This plate carries the circuit board of a small robot arm upright behind the base, and must come off without tools. The board is 42 mm high and 33 wide, with holes on 37 × 28 mm, and stands on four M2.5 spacers 6 mm long and 5 across flats. The base has a level dovetail groove, 3 mm deep, 15 mm wide at the neck and 18 at the foot, open to one side and blind 7.5 mm past its centre, over whose last 15 mm it narrows by 0.5 mm a side; 12 mm above the groove's centre, and 7 to 10 mm from it toward the open side, the base's face has a notch 0.8 mm deep and 5 mm wide. Users pull plugs out toward the open side with up to 20 N, and the folded arm passes 28 mm above the groove's centre. 200 a year.

Pulling a plug pulls the plate the way it came in, so friction alone won't do. I cut a tongue free in the plate, 4 mm wide, with a 0.6 mm barb that drops into the notch. The barb's ramp is 30° going in and 50° coming out, so it clicks in easily and resists the plug. Bending 0.6 mm over 21 mm strains the 4 mm thick tongue by 1.5 × 4 × 0.6 / 21² = 0.8%, which PLA takes.

The dovetail boss is 15 mm long and relieved between its ends. It touches the tapered groove only in the last millimetre of its travel, which takes out the rattle while a thumb can still push it home.

The plate is 51 × 42 × 4 mm, and its top stays 2.5 mm under the folded arm. The spacers' screws lie sunk in the back, clear of the base. It prints in PLA with the board's side down and the dovetail on top, without supports.

The part in CadQuery (millimetres):

```python
"""Board plate. The origin is the groove's centre on the base's face; x runs down, y toward the groove's blind end, z toward the board."""

from math import radians, tan
import cadquery as cq

FIT = 0.15
SNUG = 0.1
DOVETAIL, DOVETAIL_DEPTH, DOVETAIL_LAND = (15, 18), 3, 0.6  # neck and foot; the lands blunt its edges
DOVETAIL_TAPER, DOVETAIL_GRIP, DOVETAIL_LEAD = 0.5, 0.08, 1  # it narrows toward the blind end, and grips in the last millimetre only
PLATE = (42, 51)
PLATE_T = 4
PLATE_R = 7
SPACER_BORE, SPACER_SEAT = 5.4, 2.4  # the spacers' screws lie sunk in the plate's back
TONGUE_X, TONGUE_Y, TONGUE_W, TONGUE_SLIT = -12, (-10.5, 12), 4, 0.8  # the catch that keeps the plate in when a plug is pulled
BARB_Y, BARB_H, BARB_ANGLES = (-9.5, -8.5), 0.6, (50, 30)  # its ramps: out with about 50 N, in with about 13
BOARD_HOLES = (37, 28)
BOARD_HOLE_D = 2.7
BARB = [(BARB_Y[0] - BARB_H / tan(radians(BARB_ANGLES[0])), 0), (BARB_Y[0], -BARB_H), (BARB_Y[1], -BARB_H), (BARB_Y[1] + BARB_H / tan(radians(BARB_ANGLES[1])), 0)]


def dovetail(y, more, less):
    """The dovetail's section at y on the board plate, wider by more a side and shallower by less."""
    neck, foot = (w / 2 + more for w in DOVETAIL)
    slope = (foot - neck) / DOVETAIL_DEPTH
    depth = DOVETAIL_DEPTH - less
    land = foot - DOVETAIL_LAND / 2
    side = [(neck, 0)]
    if neck + slope * depth > land:
        side += [(land, -(land - neck) / slope), (land, -depth)]
    else:  # too shallow to reach the land
        side += [(neck + slope * depth, -depth)]
    points = [(-x, z) for x, z in side] + side[::-1]
    return cq.Wire.makePolygon([cq.Vector(x, y, z) for x, z in points], close=True)


end, tight = DOVETAIL[0] / 2, DOVETAIL_GRIP / 2
nose = tight - DOVETAIL_TAPER * (1 - DOVETAIL_LEAD / DOVETAIL[0])
length = TONGUE_Y[1] - TONGUE_Y[0]

plate = (
    cq.Workplane("XY")
    .box(PLATE[1], PLATE[0], PLATE_T, centered=(True, True, False))
    .edges("|Z")
    .fillet(PLATE_R)
)

flanks = [(-end, tight), (-DOVETAIL_LEAD / 2, (tight + nose) / 2 - FIT), (end - DOVETAIL_LEAD, nose)]  # hollow between their ends, so that a full print still goes home by thumb
boss = cq.Solid.makeLoft(
    [*(dovetail(*station, 2 * SNUG) for station in flanks), dovetail(end, nose - DOVETAIL_LEAD, DOVETAIL_LEAD)],
    True,
)  # square dovetail boss
plate = plate.union(cq.Workplane(obj=boss))

# a slit frees the tongue, under the board
tongue = cq.Workplane("XY", origin=(TONGUE_X, TONGUE_Y[0], 0)).box(
    TONGUE_W, length, PLATE_T, centered=(True, False, False)
)
slit = (
    cq.Workplane("XY", origin=(TONGUE_X, TONGUE_Y[0] - TONGUE_SLIT, 0))
    .box(TONGUE_W + 2 * TONGUE_SLIT, length + TONGUE_SLIT, PLATE_T, centered=(True, False, False))
    .cut(tongue)
)
plate = plate.cut(slit)

barb = cq.Workplane("YZ", origin=(TONGUE_X, 0, 0)).polyline(BARB).close().extrude(TONGUE_W / 2, both=True)
plate = plate.union(barb)

plate = (
    plate.copyWorkplane(cq.Workplane("YX"))
    .rarray(BOARD_HOLES[1], BOARD_HOLES[0], 2, 2)
    .cboreHole(BOARD_HOLE_D, SPACER_BORE, SPACER_SEAT)
)

result = plate
```
